A tracked mower has a steel trough under each drive motor, which catches the track when a stone lifts it. This part hangs one side of the trough from the frame tube above.

- The tube's underside is flat over 57.5 mm of its width and falls outward at 30°. The part meets it along a level line across that width, which is the datum.
- The trough's side wall has two M6 threaded inserts, 36 mm apart and centred on the tube, 15 mm below the datum. The trough must come off for service.
- Space is free to 40 mm below the datum.
- Worst load: 2 kN upward through the two screws, when half the machine lands on the trough.
- Mud, stones and wet grass.
- 400 a year.

The lug joins a sloping tube to an upright wall and carries 2 kN. A flat plate does that without a bend, so it is laser-cut from 4.76 mm S235 and welded to the tube.

Its top edge is straight and 57.5 mm long, the full flat of the tube, so the weld stays off the rounded corners. Because the tube slopes, one edge of the plate touches and the other stands 4.76 × tan 30° = 2.7 mm off. The weld fills that wedge.

Two 6.6 mm holes lie 18 mm either side of the middle and 15 mm down. Each screw carries 1 kN, which bears on the plate at 1,000 / (6 × 4.76) = 35 MPa. The load pushes upward, toward the weld, through 11.7 mm of plate above each hole.

The plate is 27 mm deep, which leaves 8.7 mm below the holes. The lower corners are rounded to 6 mm.

The model, in CadQuery:

```python
"""Guard lug. Hangs from the outrigger; drawn from its top edge."""

import cadquery as cq

SIDES = (-1, 1)  # left, right
FLAT = 4.76
M6_HOLE = 6.6
TUBE_R = 3
OUTRIGGER_W = 63.5
TROUGH_BOLT_X = 18
GUARD_LUG_W, GUARD_LUG_H, GUARD_LUG_BOLT = OUTRIGGER_W - 2 * TUBE_R, 27, 15

lug = (
    cq.Workplane("XY")
    .box(GUARD_LUG_W, GUARD_LUG_H, FLAT)
    .translate((0, -GUARD_LUG_H / 2, 0))
    .edges("|Z and <Y")
    .fillet(6)
)
bolts = (
    cq.Workplane("XY")
    .pushPoints([(k * TROUGH_BOLT_X, -GUARD_LUG_BOLT) for k in SIDES])
    .circle(M6_HOLE / 2)
    .extrude(FLAT, both=True)
)

result = lug.cut(bolts)
```
